A trolley lowers small wheels to be pushed sideways. They hang on a frame that slides up and down on two posts; this is the post. Yearly need: 240.

Heights are from the row's floor, with the frame raised.
- The post slides in a square guide, 42 mm clear inside, fixed from height 275 to 425.
- The frame goes down 95 mm. At least 140 mm of the post must then still be in the guide.
- Two plates, 40 mm apart, cover heights 205 to 275. The post joins them and holds them at that distance.
- A sensor at height 492 must see the post when it is raised, and not when it is down.
- Nothing may stand above 520.
- Uneven wheel loads bend each post with up to 130 N m. A ram between the posts carries the weight.
- Wet concrete and grit.

A square post in a square guide can't turn, and the two plates need flat faces to weld to. Stock tube of 40 × 40 × 4 mm in S355 gives both, with 2 mm of total play in the 42 mm guide. It needs only two saw cuts.

The post runs from height 215 to 515, so it is 300 mm long. Lowered by 95 mm its top stands at 420, which leaves 145 mm in the guide, 3.6 times its width. That keeps it from jamming when the wheels are loaded unevenly. The top also covers the sensor by 23 mm when raised and leaves it when lowered.

The section modulus is about 5800 mm³, so 130 N m gives some 22 MPa. Stiffness and weldability decide the wall more than strength does. The post is zinc-plated with its frame, since paint would wear off in the guide.

The part in build123d (millimetres):

```python
"""Transfer post."""

import math
from build123d import *

OUTER_TUBE = (40, 60, 3, 6)
INNER_TUBE = (30, 60, 4, 6)
BASE_TUBE, CYLINDER_TUBE = (40, 60, 4, 6), (30, 60, 5, 7.5)  # thicker walls in the frames that are bent most
BEAM_TUBE = (80, 40, 4, 6)
TUBE_60 = (60, 60, 3, 6)
TUBE_50 = (50, 50, 4, 6)
TUBE_45 = (45, 45, 4, 8)
TUBE_40 = (40, 40, 4, 6)
TUBE_35 = (35, 35, 3, 6)
DECK_TUBE = (40, 25, 2, 3)
GUARD_TUBE = (30, 30, 2, 3)
GATE_TUBE = (25, 25, 2, 3)
CHANNEL = (50, 40, 4)  # web, legs, wall; drawn without its root radius of 4
CLEAR = {3: 3.4, 4: 4.5, 5: 5.5, 6: 6.6, 8: 9, 10: 11, 12: 13, 14: 15}  # clearance holes for screws
TAPPING_PILOT = {2.9: 2.3, 4.8: 3.8}
RIVET_NUTS = {6: (9, 13, 13.7, 6.5), 8: (11, 16, 15.4, 8)}
SHOULDER_D = 10
SHOULDER_THREAD = 13
SHOULDER_PLAY = 0.3
RAIL_D = 51
GAUGE = 550
HALF_FRAME = 220
FRAME_TOP = 584
FLANGE_T = 10
FLANGE_PLAY = 2.5
UNIT_Z = 35.8
WHEEL_X = HALF_FRAME + UNIT_Z
WHEEL_WIDTH = (GAUGE + RAIL_D) / 2 + FLANGE_PLAY + FLANGE_T - WHEEL_X
WHEEL_PLAY, AXLE_THREAD = 0.2, 26
AXLE_HALF = WHEEL_X + WHEEL_WIDTH + WHEEL_PLAY  # the end discs seat on the axle, so that their bolts don't load the bearings
ARM = 1700
RISE = 1110
RISE_CLOSED = 63
OUTER_X, INNER_X = 150, 105
ARM_OVER, END_TUBE_GAP = 30, 65
HALF_STACK = OUTER_X + OUTER_TUBE[0] / 2
INNER_FACE = INNER_X - INNER_TUBE[0] / 2
PIN_D = 25
PIVOT_D = 30
PIVOT_HEAD = (38, 2.5)
BOSS_D, BUSH_BOSS_D, BOSS_PROUD, END_PLAY = 40, 45, 3, 0.5  # a boss stands proud by the leg of its weld
PIVOT_BUSH, PIVOT_BUSHES = (34, 42, 2), {"Long pivot bush": 26, "Short pivot bush": 16}  # outside, flange, wall; lengths, from the inner arm outward
BUSH_BOSS_L = OUTER_TUBE[0] + 2 * BOSS_PROUD
BUSH_BOSS_X = OUTER_X - BUSH_BOSS_L / 2
SLEEVE_X, SLEEVE_END = BUSH_BOSS_X - PIVOT_BUSH[2] - END_PLAY, 176
PIN_BOSS_L = SLEEVE_END - SLEEVE_X  # as long as an axle's sleeve, which takes its place at the slide axle and the platform's anchor
PIN_BOSS_X = SLEEVE_X - PIN_BOSS_L
PIN_HEAD_X = BUSH_BOSS_X + BUSH_BOSS_L + PIVOT_BUSH[2] + END_PLAY
NIPPLE_SEAT, NIPPLE_THREAD, GREASE_WAYS = (18, -10), 8, (5, 3)  # the nipple is sunk in the pin, clear of the tracks: diameter and floor; the way along the pin, and out
GREASE_OUTLET = -END_PLAY - PIVOT_BUSHES["Short pivot bush"] - 4
SPRING_PIN_D = 6
SPRING_PIN_AT = 10
CROSS_TUBE_D = 35
CLAMP_AT = (710, 1000, 1230, 1560)
BEAM_CLAMP_X = 62
CABLE_POST = (16, 34)
PROP_X = 55.5
SADDLE_T = 8
DOUBLER = (400, 48, 4)
KEEPER_HEAD, KEEPER_R = (48, 4), 18.5  # a screw through its head locks a cylinder pin to its lug, so that it turns in the eye's bush only
FOOT_X = 470
LEG_LEAN = 4
SOCKET_HALF = 223
SOCKET_Z = FRAME_TOP - TUBE_50[1] / 2
STOW = 125
ARM_FROM = 126
GUIDE_D = 20
GUIDE_SLEEVE, GUIDE_SLEEVE_END, COLLAR = (32, 21, 60), 222, (32, 25)
LOCK_X = 203
LOCK_THREAD = (20, 1.5, 33)
LOCK_PIN = 10
FOOT_BALL_Z = 13.5
LEG_BOTTOM, LEG_TOP, LEG_CAP_T = 195, 715, 8  # along the leg, from the foot's ball
JACK_UP = 188
JACK_DOWN = 20
JACK_D = 20
FOOT_BLOCK_Z, BLOCK_T, THRUST = 44, 20, (35, 10)
JACK_FLOAT = 8
THRUST_SLEEVE = (26, 20.5, 20)
THRUST_Z = LEG_TOP - THRUST_SLEEVE[2] - THRUST[1]
JACK_COLLAR_Z = THRUST_Z - COLLAR[1]
FLAG_COLLAR_Z = JACK_COLLAR_Z - 20 - COLLAR[1]
FOOT_SENSOR_Z = FLAG_COLLAR_Z + COLLAR[1] - 3
GREASE_Z = 470
RAISED_SENSOR_Z = FLAG_COLLAR_Z - JACK_FLOAT - 14
JACK_NUT_Z, NUT_SPIGOT = FLAG_COLLAR_Z - JACK_UP - BLOCK_T, (28.5, 10)
STOP_PIN, JACK_TIP = (5, 24), (15, 18)
STOP_PIN_Z = JACK_NUT_Z - NUT_SPIGOT[1] - JACK_DOWN - STOP_PIN[0] / 2
CRANK_D = 10
CRANK_WASHER_T = 3
CRANK_Z = LEG_TOP + LEG_CAP_T + CRANK_WASHER_T + JACK_FLOAT + CRANK_D / 2
JACK_TO = CRANK_Z + 15
TRANSFER_YS = (640, 1860)
WEB_TOP = 520
POST_Z = (215, 515)
POST_GUIDE_Z = (275, 425)
HOLD_DOWN = (30, 3)
HOLD_DOWN_SCREW = 19
POLE_COVER_SCREWS = (900, 540)
POWER_X = -105
EAR = 10
MODULES = {  # on the backplate: size and place
    "Fuse": ((30, 60, 45), (POWER_X, -72)),
    "Contactor": ((44, 56, 45), (POWER_X, 0), (POWER_X, 70)),
    "PLC": ((90, 90, 58), (-10, 35)),
    "Drive controller": ((70, 120, 42), (95, 35)),
    "Tilt sensor": ((40, 40, 22), (100, -70)),
}
SENSOR_D = 12
ANGLE_SENSOR_AT = 70
DECK_LENGTH = 1900
DECK_FROM = -100
DECK_T = 4
DECK_MIDDLE = DECK_FROM + DECK_LENGTH / 2
POST_BRACKET = (50, 15)
POST_FACE = HALF_FRAME + POST_BRACKET[1]
POST_YS = (DECK_FROM + POST_BRACKET[0] / 2, DECK_MIDDLE, DECK_FROM + DECK_LENGTH - POST_BRACKET[0] / 2)
DECK_SCREW_X = 130
GUARD_H = 1100 + DECK_T
MID_RAIL_Z = 600
POST_BOLT_ZS = (35, 125)
POST_BOLT_HOLE = 11
SPACER = (12, CLEAR[8], GUARD_TUBE[1])
GATE_LUG_HOLE = 23
GATE_HINGE_X = POST_FACE - GATE_LUG_HOLE
GATE_OVER = 15
GATE_TOP_Z = GUARD_H - GATE_TUBE[0] / 2
CONSOLE_Z = 975
CONSOLE_BOLTS = (22, 54)
CLIP_X = 60
CLIP_SCREW = 13.5
X, Y, Z = Vector(1, 0, 0), Vector(0, 1, 0), Vector(0, 0, 1)
UP = (Align.CENTER, Align.CENTER, Align.MIN)


def at(origin, z=Z, x=None):
    """A place whose z points the given way."""
    return Plane(origin, x_dir=x or (Y if abs(Vector(z).X) > 0.9 else X), z_dir=z).location


def span(rise):
    return math.sqrt(ARM**2 - rise**2)


def leg_face_x(z):
    """Where the inner face of a stabiliser leg is at that height."""
    lean = math.radians(LEG_LEAN)
    return FOOT_X - (z - FOOT_BALL_Z) * math.tan(lean) - TUBE_45[0] / 2 / math.cos(lean)


SLIDE = span(RISE)
HOLD_DOWN_YS = (TRANSFER_YS[0] + TUBE_50[0] / 2 + HOLD_DOWN_SCREW, TRANSFER_YS[1] - TUBE_50[0] / 2 - HOLD_DOWN_SCREW)
HOLD_DOWN_L = HOLD_DOWN_YS[1] - HOLD_DOWN_YS[0] + 30
ANGLE_SENSOR = MODULES["Tilt sensor"][0]


def box_tube(section, start, end, mitres=(0, 0)):
    """Along z; a mitre moves its cut by tan(angle) for each mm of x."""
    width, height, wall, radius = section
    with BuildPart() as tube:
        with BuildSketch(Plane.XY.offset(start - width * bool(mitres[0]))):
            RectangleRounded(width, height, radius)
            RectangleRounded(width - 2 * wall, height - 2 * wall, radius - wall, mode=Mode.SUBTRACT)
        extrude(amount=end - start + width * (bool(mitres[0]) + bool(mitres[1])))
        for z, mitre, keep in ((start, mitres[0], Keep.TOP), (end, mitres[1], Keep.BOTTOM)):
            if mitre:
                split(bisect_by=Plane(Pos(0, 0, z) * Rot(0, -mitre, 0)), keep=keep)
    return tube.part


def drilled(blank, holes):
    """holes: where the drill enters, its direction, diameter and depth."""
    with BuildPart() as piece:
        add(blank)
        for start, way, diameter, depth in holes:
            with Locations(at(start, way)):
                Cylinder(diameter / 2, depth, align=UP, mode=Mode.SUBTRACT)
    return piece.part


def across(section, way, z, diameter, walls=2):
    """A hole through one wall or both of a tube along z."""
    size = section[0] if way.X else section[1]
    return (Z * z - way * size / 2, way, diameter, size if walls == 2 else section[2] + 1)


PIVOTS = (0, ARM / 2, ARM)
POST_BOLTS = {"End post": POST_BOLT_ZS, "Middle post": [*POST_BOLT_ZS, *[CONSOLE_Z + z for z in CONSOLE_BOLTS]]}
HOLES = {
    "Outer arm": [across(OUTER_TUBE, X, s, BUSH_BOSS_D) for s in PIVOTS],
    "End arm": [across(OUTER_TUBE, X, s, BUSH_BOSS_D if s else BOSS_D) for s in PIVOTS],
    "Inner arm": [across(INNER_TUBE, X, s, BOSS_D) for s in PIVOTS] + [across(CYLINDER_TUBE, X, s, RIVET_NUTS[6][0], 1) for s in CLAMP_AT],
    "Cross tube": [(Y * -CROSS_TUBE_D / 2, Y, SPRING_PIN_D, CROSS_TUBE_D)],
    "Pin boss": [((0, -BOSS_D / 2, SPRING_PIN_AT), Y, SPRING_PIN_D, BOSS_D)],
    "Pivot pin": [((0, -PIVOT_D / 2, PIN_BOSS_X + SPRING_PIN_AT - PIN_HEAD_X), Y, SPRING_PIN_D, PIVOT_D), ((0, -PIVOT_D / 2, GREASE_OUTLET), Y, GREASE_WAYS[1], PIVOT_D / 2)],
    "Grease way": [(Z * PIVOT_HEAD[1], -Z, d, PIVOT_HEAD[1] - z) for d, z in (NIPPLE_SEAT, (GREASE_WAYS[0], GREASE_OUTLET - 4), (6, NIPPLE_SEAT[1] - NIPPLE_THREAD))],
    "Pivot axle": [(Y * -PIN_D / 2, Y, SPRING_PIN_D, PIN_D)],
    "Cylinder pin": [((KEEPER_R, 0, KEEPER_HEAD[1]), -Z, CLEAR[6], KEEPER_HEAD[1])],
    "Cable post": [(Z * CABLE_POST[1], -Z, 8, SHOULDER_THREAD + 5)],
    "Outer beam": [across(BEAM_TUBE, -Y, BEAM_CLAMP_X, RIVET_NUTS[6][0], 1)],
    "Inner beam": [across(BEAM_TUBE, Y, PROP_X, RIVET_NUTS[8][0], 1)],
    "Track": [((0, 0, 0), Y, BOSS_D, CHANNEL[2] + 1)]  # for the anchor; the slide axle goes in with the stack closed, or held up
    + [((0, 0, z), Y, PIN_D + 1, CHANNEL[2] + 1) for z in (span(RISE_CLOSED), SLIDE)],
    "Arm socket": [across(TUBE_50, -Y, side * LOCK_X, LOCK_THREAD[0] + 1, 1) for side in (-1, 1)],
    "Stabiliser arm": [across(TUBE_40, -X, LOCK_X + shift, LOCK_PIN + 2, 1) for shift in (0, STOW)],
    "Leg": [*[across(TUBE_45, -Y, z, SENSOR_D, 1) for z in (FOOT_SENSOR_Z, RAISED_SENSOR_Z)], across(TUBE_45, X, GREASE_Z, 6, 1)],
    "Inner leg": [across(TUBE_35, X, STOP_PIN_Z, 10)],  # to drive the stop pin
    "Collar": [((0, -COLLAR[0] / 2, COLLAR[1] / 2), Y, SPRING_PIN_D, COLLAR[0])],
    "Guide rod": [((-GUIDE_D / 2, 0, z), X, SPRING_PIN_D, GUIDE_D) for z in (GUIDE_SLEEVE_END - GUIDE_SLEEVE[2] - COLLAR[1] / 2, GUIDE_SLEEVE_END + STOW + COLLAR[1] / 2)],
    "Jack screw": [((-JACK_TIP[0] / 2, 0, STOP_PIN_Z), X, STOP_PIN[0], JACK_TIP[0]), *[((0, -JACK_D / 2, z + COLLAR[1] / 2), Y, SPRING_PIN_D, JACK_D) for z in (FLAG_COLLAR_Z, JACK_COLLAR_Z)],
                   ((0, -JACK_D / 2, CRANK_Z), Y, CRANK_D + 0.1, JACK_D), (Z * JACK_TO, -Z, 6, JACK_TO - CRANK_Z)],
    "Foot block": [(Z * BLOCK_T, -Z, 16, BLOCK_T)],
    "Axle": [(Z * side * AXLE_HALF, -Z * side, 10, AXLE_THREAD) for side in (-1, 1)],
    "Hold-down": [((HOLD_DOWN[0] / 2, HOLD_DOWN[1], z), -Y, CLEAR[6], HOLD_DOWN[1]) for z in (15, HOLD_DOWN_L - 15)]
    + [((HOLD_DOWN[1], POLE_COVER_SCREWS[1] - WEB_TOP, (HOLD_DOWN_L + i * POLE_COVER_SCREWS[0]) / 2), -X, 5, HOLD_DOWN[1]) for i in (-1, 1)],
    "Deck rib": [across(DECK_TUBE, -Y, side * DECK_SCREW_X, TAPPING_PILOT[4.8], 1) for side in (-1, 1)] + [across(DECK_TUBE, Y, CLIP_X + CLIP_SCREW, TAPPING_PILOT[4.8], 1)],
    "Post bracket": [((0, -POST_BRACKET[1] / 2, z), Y, POST_BOLT_HOLE, POST_BRACKET[1]) for z in POST_BOLT_ZS],
    **{post: [across(GUARD_TUBE, Y, z, SPACER[0]) for z in heights] for post, heights in POST_BOLTS.items()},
    "Gate rail": [across(GATE_TUBE, Y, GATE_HINGE_X, SHOULDER_D + SHOULDER_PLAY)],
}
SAWN = {
    "Outer arm": (OUTER_TUBE, -END_TUBE_GAP, ARM + END_TUBE_GAP),
    "End arm": (OUTER_TUBE, -ARM_OVER, ARM + END_TUBE_GAP),
    "Base arm": (BASE_TUBE, -ARM_OVER, ARM + END_TUBE_GAP),
    "Inner arm": (INNER_TUBE, -ARM_OVER, ARM + ARM_OVER),
    "Cylinder arm": (CYLINDER_TUBE, -ARM_OVER, ARM + ARM_OVER),
    "End tube": (TUBE_60, -HALF_STACK, HALF_STACK),
    "Outer beam": (BEAM_TUBE, -HALF_STACK, HALF_STACK),
    "Inner beam": (BEAM_TUBE, DOUBLER[2] + SADDLE_T - INNER_FACE, INNER_FACE - DOUBLER[2] - SADDLE_T),
    "Arm socket": (TUBE_50, -SOCKET_HALF, SOCKET_HALF),
    "Stabiliser arm": (TUBE_40, ARM_FROM, leg_face_x(SOCKET_Z), (0, -LEG_LEAN)),
    "Leg": (TUBE_45, LEG_BOTTOM, LEG_TOP),
    "Inner leg": (TUBE_35, FOOT_BLOCK_Z + BLOCK_T, JACK_NUT_Z),
    "Transfer post": (TUBE_40, *POST_Z),
    "Post guide": (TUBE_50, *POST_GUIDE_Z),
    "Deck beam": (DECK_TUBE, DECK_FROM, DECK_FROM + DECK_LENGTH),
    "Deck rib": (DECK_TUBE, DECK_TUBE[0] - HALF_FRAME, HALF_FRAME - DECK_TUBE[0]),
    "End post": (GUARD_TUBE, 0, GUARD_H - GUARD_TUBE[0] / 2, (0, 45)),
    "Middle post": (GUARD_TUBE, 0, GUARD_H - GUARD_TUBE[0]),
    "Top rail": (GUARD_TUBE, POST_YS[0] - DECK_MIDDLE, POST_YS[2] - DECK_MIDDLE, (-45, 45)),
    "Knee rail": (GUARD_TUBE, GUARD_TUBE[0] / 2, POST_YS[2] - DECK_MIDDLE - GUARD_TUBE[0] / 2),
    "Gate rail": (GATE_TUBE, -GATE_HINGE_X - GATE_OVER, GATE_HINGE_X + GATE_OVER),
    "Gate stile": (GATE_TUBE, MID_RAIL_Z + GATE_TUBE[0] / 2, GATE_TOP_Z - GATE_TUBE[0] / 2),
}
HOLES["Base arm"] = HOLES["End arm"] + [across(BASE_TUBE, X, ANGLE_SENSOR_AT + i * (ANGLE_SENSOR[0] + EAR) / 2, 4, 1) for i in (-1, 1)]
HOLES["Cylinder arm"] = HOLES["Inner arm"]
name = "Transfer post"

result = drilled(box_tube(*SAWN[name]), HOLES.get(name, []))
```
